Six coils are needle-wound round a stator's poles. At the rear they need a form to lie on, and their twelve wire ends need terminals.

Datum: the stack's rear face and the axis, z rearward.

- Stack: bore 32.7 mm; poles 9 mm wide at 30°, 90° and every 60° on; slots between them, from 18.4 mm off the axis to a roof of two flats 23.6 mm off it, each tilted 11°, with 2.2 mm mouths; two 2 mm holes at (0, ±23.9). Slot liners, 0.2 mm thick, stand out 1.7 mm and must be held in.
- Coils: 2.5 mm thick, of 0.236 mm wire.
- Terminals: 1 mm knurled pins, 6.7 mm long, at radius 23.3 and 24° each side of every pole, from z = 3 to 9.7.
- Circuit board: a ring 35.2 to 49.8 mm across, underside at z = 7.8, soldered to the pins. A notch of R1.4 at radius 24.2, at 90°, keys it.
- Room: 34.5 to 50.5 mm across, up to z = 10.

It sees winding tension, soldering and 155 °C in service. Volume: 20,000 a year.

Soldering heat and 155 °C in service call for PPS-GF40. The many small walls and posts call for injection moulding, parted at the top of the plate and drafted both ways. Only the plate's rim and bore and the pin holes are straight, and all of these are short.

The plate is 1.9 mm thick, so it surrounds the liners' 1.7 mm ends, and the walls above stop them sliding out. Two 1.9 mm pegs, 3 mm long, locate it in the stack. Over each pole is a saddle 2.2 mm high with R0.3 edges for the 0.236 mm wire. The coils then reach z = 4.7, which is 1.2 mm below the walls at 5.9. The saddles are as wide as the plate between the slots, 8.9 mm, and stand 0.3 mm above it, so R0.3 is the largest full round. An R0.6 drawn to the liners' 9.4 mm would be cut off at the 8.9 mm, only 0.11 mm down, and leave a corner of 126° that the wire bears on.

Twelve bosses of 2.6 mm hold the pins. Their holes are 0.95 mm wide, so the 1 mm pins press in, and 2.9 mm deep, which puts the pins' feet at z = 3.

Five posts end at z = 7.8 and carry the board. The sixth, at 90°, is narrower and runs on to 9.7 through the notch, so the board fits at only one angle.

The part in CadQuery (millimetres):

```python
"""Rear winding cap. With bosses for the terminal pins, five posts under the circuit board and a sixth that keys it."""

import math
import cadquery as cq

FRAME = 57.2
LEAD_IN = 0.3
POLES, FIRST_POLE = 6, 30
POLE_W = 9
SHOE_BACK = 18.4
SLOT_BOTTOM, SLOT_ROOF_ANGLE = 23.6, 11
SLOT_MOUTH = 2.2
SLOT_R, LIP_R = 0.5, 0.3
KEY_AT = 23.9
KEY_SPOTS = [(0, -KEY_AT), (0, KEY_AT)]
ROTOR_D = 32.5
AIR_GAP = 0.1
BORE = ROTOR_D + 2 * AIR_GAP
LINER_T = 0.2
CAP_T, CAP_H, CAP_PLAY = 1.9, 5.9, 0.05
CAP_D = 50
CAP_BORE = 34.6
CAP_FLANGE_BORE = 35.1
CAP_DRAFT, CAP_LEAD_IN = 1, 4
CAP_PEG_D, CAP_PEG_L = 1.9, 3  # the pegs enter the stack before the cap meets the liners
SADDLE_H, WIRE_EDGE = 2.2, 0.3  # the round takes up all of the saddle's height above the plate
TERMINAL_AT, TERMINAL_ANGLE = 23.3, 24
TERMINAL_D, TERMINAL_L, TERMINAL_Z, TERMINAL_GRIP = 1, 6.7, 3, 0.05
BOSS_D = 2.6
POST_AT, POST_T, POST_W, POST_KEY_W = 24.2, 1.2, 4, 2
RING_STAND = 7.8
RING_KEY_ANGLE = 90


def slope(angle):
    return math.tan(math.radians(angle))


def polar(radius, angle):
    return radius * math.cos(math.radians(angle)), radius * math.sin(math.radians(angle))


def meet(first, second):
    """The corner of two lines, each given by the angle of its normal and its distance from the axis."""
    (a, b), (c, d) = polar(1, first[0]), polar(1, second[0])
    return (first[1] * d - second[1] * b) / (a * d - b * c), (a * second[1] - c * first[1]) / (a * d - b * c)


def turned(body, angle):
    return body.rotate((0, 0, 0), (0, 0, 1), angle)


def drafted(outline, start, end, angle):
    """A prism from z = start to z = end that narrows by the draft angle; outline(inset) is its section, moved in by the inset."""
    inset = abs(end - start) * slope(angle)
    first = outline(0).moved(cq.Location(cq.Vector(0, 0, start)))
    last = outline(inset).moved(cq.Location(cq.Vector(0, 0, end)))
    return cq.Workplane(obj=cq.Solid.makeLoft([first, last], True))


def hanging(sketch, top, depth, angle):
    """A prism that hangs from its section at z = top and narrows downwards by the draft angle."""
    return sketch.extrude(depth, taper=angle).mirror("XY").translate((0, 0, top))


def pin(d, start, end, angle):
    """A round core pin or boss, d across at z = start."""
    height = end - start
    return cq.Workplane(obj=cq.Solid.makeCone(d / 2, d / 2 - height * slope(angle), height, cq.Vector(0, 0, start)))


POLE_ANGLES = [FIRST_POLE + k * 360 / POLES for k in range(POLES)]
HALF_POLE = 180 / POLES
SLOT_ANGLES = [pole - HALF_POLE for pole in POLE_ANGLES]
TERMINAL_SPOTS = [polar(TERMINAL_AT, pole + side * TERMINAL_ANGLE) for pole in POLE_ANGLES for side in (-1, 1)]


def slot_corners(inset):
    """The wall of the slot that lies along x, from one lip round to the other, moved this far off the iron into the slot."""
    shoe, side, roof = (0, SHOE_BACK + inset), (HALF_POLE - 90, POLE_W / 2 + inset), (SLOT_ROOF_ANGLE, SLOT_BOTTOM - inset)
    upper = [(SHOE_BACK + inset, SLOT_MOUTH / 2 - inset), meet(shoe, side), meet(side, roof)]
    return upper + [meet(roof, (90, 0))] + [(x, -y) for x, y in reversed(upper)]


def slot_outline(inset, radius):
    """A slot with its mouth, open to the bore."""
    corners, mouth = slot_corners(inset), SLOT_MOUTH / 2 - inset
    points = [(BORE / 2 - 1, -mouth), *reversed(corners), (BORE / 2 - 1, mouth)]
    slot = cq.Face.makeFromWires(cq.Wire.makePolygon([cq.Vector(*p) for p in points], close=True))
    for corner, r in zip(corners, [LIP_R + inset, *[radius] * (len(corners) - 2), LIP_R + inset]):
        vertex = min(slot.Vertices(), key=lambda v: (v.Center() - cq.Vector(*corner)).Length)
        slot = slot.fillet2D(r, [vertex])
    return slot.outerWire()


ON_POLE = (90, POLE_W / 2 + LINER_T)
ON_ROOF = (HALF_POLE - SLOT_ROOF_ANGLE, SLOT_BOTTOM - LINER_T)
ON_FLANGE = (0, SHOE_BACK + LINER_T)


def room_corners(growth):
    """The inside of the outer wall, round all poles, moved out by the growth."""
    pole_end = (0, meet(ON_ROOF, ON_POLE)[0] + growth)
    x, y = meet((ON_ROOF[0], ON_ROOF[1] + growth), pole_end)
    peak = polar(slot_corners(LINER_T - growth)[3][0], HALF_POLE)
    points = []
    for pole in POLE_ANGLES:
        c, s = polar(1, pole)
        points += [(c * px - s * py, s * px + c * py) for px, py in ((x, -y), (x, y), peak)]
    return points


def winding_cap(high):
    """Plate, pegs, outer wall, inner flanges and a saddle on each pole; z = 0 lies on the stack."""
    rise = high - CAP_T
    growth = rise * slope(CAP_DRAFT)

    cap = cq.Workplane().circle(CAP_D / 2).circle(CAP_BORE / 2).extrude(CAP_T)
    window = drafted(lambda inset: slot_outline(inset - CAP_PLAY, SLOT_R - inset), CAP_T, 0, -CAP_LEAD_IN)
    for angle in SLOT_ANGLES:
        cap = cap.cut(turned(window, angle))

    r, shank = CAP_PEG_D / 2, CAP_PEG_L - 2 * LEAD_IN
    peg = (
        cq.Workplane("XZ")
        .polyline([(0, 0), (r, 0), (r - shank * slope(CAP_DRAFT), -shank), (r - LEAD_IN, -CAP_PEG_L), (0, -CAP_PEG_L)])
        .close()
        .revolve(360, (0, 0, 0), (0, 1, 0))
    )
    for x, y in KEY_SPOTS:
        cap = cap.union(peg.translate((x, y, 0)))

    # Wall and flanges stand over the liners' ends and keep them in place
    room = hanging(cq.Workplane().polyline(room_corners(growth)).close(), high, rise, CAP_DRAFT)
    cap = cap.union(pin(CAP_D, CAP_T, high, CAP_DRAFT).cut(room))

    flange_r = ON_FLANGE[1] / math.cos(math.radians(HALF_POLE / 2))
    inner = (
        cq.Workplane("XY", origin=(0, 0, CAP_T))
        .polyline([polar(flange_r, (k + 0.5) * HALF_POLE) for k in range(2 * POLES)])
        .close()
        .extrude(rise, taper=CAP_DRAFT / 2)
        .cut(pin(CAP_FLANGE_BORE, CAP_T, high, -2 * CAP_DRAFT))
    )
    mouth = hanging(cq.Workplane().rect(FRAME, SLOT_MOUTH + 2 * CAP_PLAY + 2 * growth), high, rise, CAP_DRAFT)
    for angle in SLOT_ANGLES[:POLES // 2]:
        inner = inner.cut(turned(mouth, angle))
    cap = cap.union(inner)

    side = POLE_W / 2 - CAP_PLAY
    flat = side - WIRE_EDGE
    across, up = polar(WIRE_EDGE, 45)
    saddle = (
        cq.Workplane("YZ", origin=(SHOE_BACK, 0, 0))
        .moveTo(-side, CAP_T)
        .lineTo(side, CAP_T)
        .threePointArc((flat + across, CAP_T + up), (flat, SADDLE_H))
        .lineTo(-flat, SADDLE_H)
        .threePointArc((-flat - across, CAP_T + up), (-side, CAP_T))
        .close()
        .extrude(SLOT_BOTTOM - SHOE_BACK)
    )
    for pole in POLE_ANGLES:
        cap = cap.union(turned(saddle, pole))
    return cap


cap = winding_cap(CAP_H)
boss = pin(BOSS_D, CAP_T, CAP_H, CAP_DRAFT)
for x, y in TERMINAL_SPOTS:
    cap = cap.union(boss.translate((x, y, 0)))
cap = cap.cut(
    cq.Workplane("XY", origin=(0, 0, CAP_H))
    .pushPoints(TERMINAL_SPOTS)
    .circle((TERMINAL_D - TERMINAL_GRIP) / 2)
    .extrude(TERMINAL_Z - CAP_H)
)
for pole in POLE_ANGLES:
    width, top = (POST_KEY_W, TERMINAL_Z + TERMINAL_L) if pole == RING_KEY_ANGLE else (POST_W, RING_STAND)
    post = drafted(
        lambda inset: cq.Workplane().slot2D(width - 2 * inset, POST_T - 2 * inset, 90).val(), CAP_H, top, CAP_DRAFT
    )
    cap = cap.union(turned(post.translate((POST_AT, 0, 0)), pole))

result = cap
```
